To keep a stainless piston off the stainless bore of a small air cylinder, one guide ring sits between them. The bore is 10 mm. The piston is 9.6 mm across and has a groove 8.25 mm in diameter and 1.6 mm wide; the ring has to pass over the 9.6 mm lands to get there. It slides up to 800 mm/s over a 20.5 mm stroke, greased, at -20 to 70 °C. Outside guides take the side loads, so it carries little more than the weight of piston and rod. It doesn't seal, and air may pass it. The order is for 100,000 a year.

Acetal slides well on greased steel, is stiff enough to hold the piston central and springs back after being opened. Moulding gives the ring, split included, in one shot.

The inside is 8.25 mm, to sit on the groove's floor, and the wall is 0.8 mm. That makes the outside 9.85 mm: 0.15 mm of play in the bore, and 0.125 mm proud of the piston's lands. Pushed fully to one side, it still leaves the steel 0.125 mm clear.

A 1 mm split lets it open over the 9.6 mm lands. Bending it from a mean radius of 4.5 to 5.2 mm strains the surface by about 1.2% on average, which acetal recovers from. The split also gives heat expansion somewhere to go. At 1.4 mm wide, the ring is free by 0.2 mm in its groove.

CAD program (CadQuery, mm):

```python
"""Wear ring. Split, so that it springs over the land into its groove."""

import cadquery as cq

BORE = 10
WEAR_OD, WEAR_WALL, WEAR_WIDTH, WEAR_SPLIT = BORE - 0.15, 0.8, 1.4, 1
WEAR_GROOVE_D = WEAR_OD - 2 * WEAR_WALL

wear_ring = (
    cq.Workplane("XY")
    .circle(WEAR_OD / 2)
    .circle(WEAR_GROOVE_D / 2)
    .extrude(WEAR_WIDTH)
    .cut(
        cq.Workplane("XY").box(
            WEAR_OD, WEAR_SPLIT, WEAR_WIDTH, centered=(False, True, False)
        )
    )
)

result = wear_ring
```
